A toy robot needs its underside closed on the right, with its gearbox covered and its tail carried on a rolling ball.

Positions are in mm: x rearward and y up from the floor under the axle, z outward from the robot's mid-plane.

1. The chassis side above ends at y 20 from x 6 to 55.5. Behind that its edge climbs through (55.5, 27), (49, 32), (50, 36.3) and (62.4, 44.4) to (73, 55). Its wall lies between z 22.4 and 24, with 3.1 holes at (19, 23.2) and (30, 23.2).
2. The left belly half meets this one at z 0. A 2.3 × 8 tapping screw comes through it at (80.5, 13) and reaches 4.8 into this half.
3. An 8 steel ball, centred at (83.5, 4, 0), must roll freely and stay in when the robot is lifted. It carries up to 4 N.
4. The gearbox and motor reach down to y 14.2, back to x 69.8 and out to z 22. Further forward the reverser's idler gear, 13.9 across, swings about (28, 35) from (24, 17.4) to (18.3, 19.8), with its carrier out to z 4.7.
5. Children play with it on floors and tables. Make 100,000 a year.

The cover is a shell of ABS, injection moulded with 1.6 mm walls. A tub with its floor at y 8 closes the front, but for a notch in its front wall, 7 mm wide from the mid-plane and open above y 10, where the reverser's idler swings through. From x 41 a rounded hood, 0.5 mm lower, passes under the motor and rises behind the gearbox to x 77.5, which leaves at least 5 mm behind the gearbox's rearmost edge.

The ball needs no axle. Each belly half holds half of an 8.2 mm spherical seat, so the ball is trapped as the halves close. A bay in the tail's side cuts into the seat from z 1.6 outward, but the opening is 2 × √(4.1² − 1.6²) = 7.5 mm across, too small for the ball. The tail is cut off 1.8 mm above the floor, where the seat's mouth is 2 × √(4.1² − 2.2²) = 6.9 mm across. The 8 mm ball can't fall through, yet it stands 1.8 mm proud to roll.

Two 3 mm pins enter the chassis holes, and a tongue behind the chassis wall keeps the cover's edge from springing outward. One screw into a moulded pilot hole at the tail then holds the rear. All these features draw across the robot, so a plain two-plate mould makes them.

CAD program (build123d, mm):

```python
"""Belly right. It lies at negative Z: the brief's outward z is -Z here."""

import math
from build123d import *

def polar(radius, angle, about=(0, 0)):
    return about[0] + radius * math.cos(math.radians(angle)), about[1] + radius * math.sin(math.radians(angle))


def bearing(a, b):
    return math.degrees(math.atan2(b[1] - a[1], b[0] - a[0]))


WALL = 1.6
DRAFT, FINE = 1, 0.6  # degrees: open walls; deep walls, ribs and bores
PLAY = 0.2
GAP = 0.2
LEAD = 0.3
PILOT = 1.8
BALL_D, BALL_AT = 8, (83.5, 4)
HALF = 24
SEAM = 20  # between the chassis sides and the belly
SIDE_OUTLINE = [(-40, 22), (-28, 22), (-28, 52), (2, 56), (13, 52.5), (6, 33), (6, SEAM), (55.5, SEAM), (55.5, 27), (49, 32), (50, 36.3), (62.4, 44.4), (73, 55),
                (81, 66), (79, 70), (70, 64), (62, 68.5), (42, 66.5), (36, 58), (9, 58), (1, 64), (-3.6, 66.2), (-11.2, 59.5), (-19.8, 69), (-25, 69), (-25, 60), (-40, 60)]
TAIL_SCREW = (80.5, 13)
BELLY_PINS, BELLY_PIN_D = [(19, 23.2), (30, 23.2)], 3
BELLY_X, BELLY_Z, BELLY_R = (13.4, 66), 8, 11
HOOD_X, HOOD_PROUD, HOOD_KNEE, HOOD_BACK, HOOD_R = (41, 77.5), 0.5, 16, 50, 8  # the right half is hooded over the gearbox
TAIL_OUTLINE, TAIL_HALF = [(60, 11), (74, 8), (78, 1.8), (90.5, 1.8), (84, 16.5), (75, 18.6), (63, 19.5)], 5.4


def disc(at, d):
    return Sketch([Face(Wire.make_circle(d / 2, Plane(origin=(*at, 0))))])


def patch(points, r=0):
    with BuildSketch() as sketch:
        area = sum(a[0] * b[1] - a[1] * b[0] for a, b in zip(points, [*points[1:], points[0]]))
        Polygon(*(points if area > 0 else points[::-1]), align=None)
        if r:
            fillet(sketch.vertices(), r)
    return sketch.sketch


def oblong(x0, x1, y0, y1, r=0):
    return patch([(x0, y0), (x1, y0), (x1, y1), (x0, y1)], r)


def strip(a, b, width):
    with BuildSketch() as sketch:
        with Locations(Location(((a[0] + b[0]) / 2, (a[1] + b[1]) / 2), bearing(a, b))):
            SlotCenterToCenter(math.dist(a, b), width)
    return sketch.sketch


def curved(*steps):
    """An outline through points; a pair of points is an arc through the first to the second."""
    with BuildSketch() as sketch:
        with BuildLine():
            last = steps[0]
            for step in (*steps[1:], steps[0]):
                if isinstance(step[0], tuple):
                    ThreePointArc(last, *step)
                    last = step[1]
                elif math.dist(last, step) > 1e-6:
                    Line(last, step)
                    last = step
        make_face()
    return sketch.sketch


def inset(outline, by=WALL):
    with BuildSketch() as sketch:
        add(outline)
        offset(amount=-by, kind=Kind.INTERSECTION)
    return sketch.sketch


def prism(outline, z0, z1, lean=DRAFT):
    """The outline at z0, drawn to z1; it narrows on the way by the draft."""
    solids = []
    for face in outline.faces():
        solid = Solid.extrude(Pos(Z=z0) * face, (0, 0, z1 - z0))
        walls = [f for f in solid.faces() if abs(f.normal_at().Z) < 0.5]
        solids.append(solid.draft(walls, Plane((0, 0, z0), z_dir=(0, 0, z1 - z0)), lean) if lean else solid)
    return Part(solids)


def pad(outline, z0, z1, lean=DRAFT):
    add(prism(outline, z0, z1, lean))


def pocket(outline, z0, z1, lean=DRAFT):
    add(prism(outline, z0, z1, lean), mode=Mode.SUBTRACT)


def pin(at, d, z0, z1, lean=0):
    """A round pin with a lead-in at its tip, z1."""
    body = prism(disc(at, d), z0, z1, lean).solid()
    add(body.chamfer(LEAD, None, body.edges().filter_by(GeomType.CIRCLE).sort_by_distance((*at, z1))[:1]))


def pilot(at, z0, z1):
    pocket(disc(at, PILOT + 0.05), z0, z1, FINE)


def rounded(solid, edges, r):
    return solid.solid().fillet(r, edges)


def top_edges(solid):
    return solid.faces().sort_by(Axis.Z)[-1].outer_wire().edges()


def belly_tub(wall):
    x0, x1, y0, r = BELLY_X[0] + wall, BELLY_X[1] - wall, BELLY_Z + wall, BELLY_R + 0.6 - wall
    top = SEAM + 2 + wall
    tub = prism(curved((x0, y0), (x1 - r, y0), (polar(r, -45, (x1 - r, y0 + r)), (x1, y0 + r)), (x1, top), (x0, top)), 0, HALF - wall, FINE)
    return rounded(tub, [e for e in top_edges(tub) if x0 + 1 < e.center().X and e.center().Y < top - 0.5], BELLY_R - wall)


def belly_hood(wall):
    level, front = BELLY_Z - HOOD_PROUD + HOOD_KNEE, HOOD_X[0] + wall
    knee, back = (lambda a, r=r: polar(r - wall, a, (HOOD_X[1] - r, level)) for r in (HOOD_KNEE, HOOD_BACK))
    hood = prism(curved((front, knee(-90)[1]), knee(-90), (knee(-45), knee(0)), (back(20), back(42 + wall)), (front, back(42 + wall)[1])), 0, HALF + HOOD_PROUD - wall, FINE)
    return rounded(hood, [e for e in top_edges(hood) if front + 1 < e.center().X and e.center().Y < back(30)[1]], HOOD_R - wall)


def belly_half(hooded=False):
    shells = (belly_tub, belly_hood) if hooded else (belly_tub,)
    root_bay = [(73.2, 9.7), (77.8, 9.7), (77.8, 15.8)] if hooded else [(66.5, 11), (74.5, 9.8), (76, 13), (75, 17.2), (67.5, 17.8)]
    with BuildPart() as belly:
        add([shell(0) for shell in shells])
        pad(patch(TAIL_OUTLINE, 0.8), 0, TAIL_HALF)
        for shell in shells:
            add(shell(WALL), mode=Mode.SUBTRACT)
        pocket(inset(patch(SIDE_OUTLINE[4:15]), -0.25) if hooded else oblong(0, 70, SEAM - 0.25, 30), 0, HALF + 1, FINE)
        pocket(oblong(12, 16, BELLY_Z + WALL + 0.4, 21), 0, 7)
        pad(oblong(BELLY_X[0] + 2.4, 33.5, SEAM - 3, 26.2), HALF - WALL - GAP, HALF - 2 * WALL - GAP, 0)  # tongue behind the chassis side
        pad(oblong(BELLY_X[0] + 2.4, 33.5, SEAM - 3, SEAM - 0.02), HALF - WALL - 1, HALF - 1, 0)
        for at in BELLY_PINS:
            pin(at, BELLY_PIN_D, HALF - WALL - GAP, HALF)
        for bay in ([(79, 3), (88.6, 3), (86.3, 8.4), (75.6, 8.4)], root_bay):
            pocket(patch(bay, 0.5), TAIL_HALF, WALL)
        pocket(patch([(83, 9.4), (86, 9.4), (84.8, 12)], 0.3), TAIL_HALF, TAIL_HALF - 2)
        if hooded:  # seam round the hood
            add((belly_hood(0) - belly_hood(0.3)) & prism(strip((61.4, 46.4), (71.6, 7), 0.9), HALF + 1, TAIL_HALF + 2, FINE), mode=Mode.SUBTRACT)
        with Locations(BALL_AT):
            Sphere((BALL_D + PLAY) / 2, mode=Mode.SUBTRACT)
    return belly.part


with BuildPart() as belly:
    add(mirror(belly_half(hooded=True), Plane.XY, mode=Mode.PRIVATE))
    pilot(TAIL_SCREW, 0, -TAIL_HALF)

result = belly.part
```
